Please design the holder for the air filter-regulator on the outside of a benchtop machine, 200 a year.

Heights count from the lower edge of the machine's side, which stands 20 mm above the bench. The side is upright and has two M4 threads, 28 mm apart, at height 80. The regulator's axis is upright, midway between them and 33 mm out from the side.

Its M30 neck is 11 mm long and takes a ring nut 7 mm high from above. Below the neck hangs a body 40 mm square, and the bowl ends 110 mm under the mounting face. It must not touch the bench.

The regulator weighs 250 g with its fittings. People will trip over the hose, so allow for 50 N straight down on the axis. Users turn the knob by hand, and the bracket will be knocked.

A single bend answers this: one leg on the machine's side, and a shelf with a hole for the neck. I cut it by laser from 2 mm stainless 304 and fold it once. It needs no paint that knocks could chip, only tumbling to take off the edges.

The shelf's underside lies at height 98. The bowl then ends 98 + 20 - 110 = 8 mm above the bench. Sheet and ring nut take 9 of the neck's 11 mm.

The hole is 30.5 mm and the bracket 42 mm wide, which leaves 5.75 mm beside the neck; the clamped regulator stiffens that part. The weakest section is the leg across its two screw holes, 33 mm wide. The tug gives 50 x 33 = 1,650 N mm there, over 33 x 2² / 6 = 22 mm³, or 75 MPa. That is well within what 304 stands.

The part in OpenSCAD (millimetres):

```openscad
// Regulator bracket. An angle on the right side; the regulator's neck stands in its shelf.

$fn = 96;
eps = 0.01;

CLEAR_M4 = 4.5;

BASE_H = 100;
BRACKET_T = 2;
REGULATOR_OUT = 33;
REGULATOR_NECK = 30;
REGULATOR_SCREWS = [[-14, 80], [14, 80]];  // x from the regulator's middle, z

t = BRACKET_T;
low = REGULATOR_SCREWS[0][1] - 7;
width = 42;

function arc(centre, r, from, to, steps = $fn / 4) =
    [for (i = [0 : steps])
        let (a = from + (to - from) * i / steps)
        centre + r * [cos(a), sin(a)]];

// The section of the folded sheet, with an inside radius of one thickness.
module folded() {
    bend = [-2 * t, BASE_H - 2 * t];
    end = -REGULATOR_OUT - 20;
    polygon(concat(
        [[0, low]],
        arc(bend, 2 * t, 0, 90),
        [[end, BASE_H], [end, BASE_H - t]],
        arc(bend, t, 90, 0),
        [[-t, low]]
    ));
}

difference() {
    rotate([90, 0, 90])
        linear_extrude(width, center = true)
            folded();

    // screws into the right side
    for (p = REGULATOR_SCREWS)
        translate([p[0], eps, p[1]])
            rotate([90, 0, 0])
                cylinder(d = CLEAR_M4, h = t + 2 * eps);

    // the regulator's neck
    translate([0, -REGULATOR_OUT, BASE_H - t - eps])
        cylinder(d = REGULATOR_NECK + 0.5, h = t + 2 * eps);
}
```
